Please design the stationary contact of an 800 A knife switch, which is also its outside terminal. Two face each other in each pole. Measure from the pole's middle, y outward and x across.

- Three blades on each face, a pack 16 mm wide, reach to y = 46. They slide in from +x, each with a bevel 2.5 mm wide and 0.8 mm high on its leading edge. Open, their near edge is at x = 28, and 16 mm of air is needed. They then rest 4.5 mm from the mid-plane.
- An insulating slide fills y up to 18.
- Steel arc plates start at x = 14.75, from y = 26 to 64.
- The case has 7.8 mm pegs at y = 79 and a 40.4 x 10 mm opening from y = 72 to 90.
- A 40 mm bar with an M12 hole at y = 130 covers y = 110 to 150.
- A surge lead ends in an M5 ring.

Fault current is 16 kA for 1 s. Yearly need: 9,600.

One copper bar, 10 mm thick, serves as knife and terminal, so no joint lies between them.

The knife is 24 mm wide. Its edge at x = 12 leaves 16 mm to the open blades and 2.75 mm to the arc plates, which narrows to 2.4 mm at y = 64, where the radius of the step has begun. After its chamfers it has 238 mm², so 800 A makes 3.4 A/mm². The tip at y = 22 clears the slide by 4 mm and gives the blades 24 mm of overlap. Open blades lie 0.5 mm below the knife's face, and their bevels ride up over its edge, which the 1 mm chamfers blunt.

The bar reaches its full 40 mm only beyond the arc plates, with 8 mm radii at the step. There it fills the case's opening, and an 8 mm hole takes the pegs. The M5 thread sits at y = 100, between case and bar, where the ring lies flat.

The blank is sawn, the knife milled, and the whole silver plated, because silver's tarnish is soft and the blades wipe through it.

CAD program (build123d, mm):

```python
"""Fixed contact. Terminal and knife in one bar; the origin is the middle of the pole."""

from build123d import *

BAR_W = 40
BAR_T = 10
BAR_HOLE = 13.5
BAR_END = 20
TONGUE_W, TONGUE_TIP, TONGUE_ROOT, TAB_ROOT, TONGUE_R = 24, 22, 66, 72, 8
PEG_Y = 79
PEG_D = 8
SENSE_X = 12
SENSE_Y = 100
TAB_HOLE_Y = 130
KNIFE_CHAMFER = 1
CUT = Mode.SUBTRACT


def holes(d, places, plane=Plane.XY, reach=200):
    """Through holes in the open part, square to a plane."""
    with Locations(*[plane.location * Pos(x, y) for x, y in places]):
        Cylinder(d / 2, 2 * reach, mode=CUT)


def both_sides(side):
    """Points on the right of the y axis, and back along their mirror images."""
    return side + [(-x, y) for x, y in side[::-1]]


def contact_outline():
    side = [(TONGUE_W / 2, TONGUE_TIP), (TONGUE_W / 2, TONGUE_ROOT), (BAR_W / 2, TAB_ROOT), (BAR_W / 2, TAB_HOLE_Y + BAR_END)]
    with BuildSketch() as outline:
        Polygon(*both_sides(side), align=None)
        fillet(outline.vertices().group_by(Axis.Y)[1], TONGUE_R)
    return outline.sketch


with BuildPart() as contact:
    extrude(contact_outline(), BAR_T / 2, both=True)
    flanks = [e for e in contact.edges().filter_by(Plane.XY) if TONGUE_TIP + 1 < e.center().Y < TAB_ROOT]
    chamfer(flanks, KNIFE_CHAMFER)
    holes(PEG_D, [(0, PEG_Y)])
    holes(5, [(SENSE_X, SENSE_Y)])  # tapped M5 for the lead to arrester and sensing
    holes(BAR_HOLE, [(0, TAB_HOLE_Y)])

result = contact.part
```
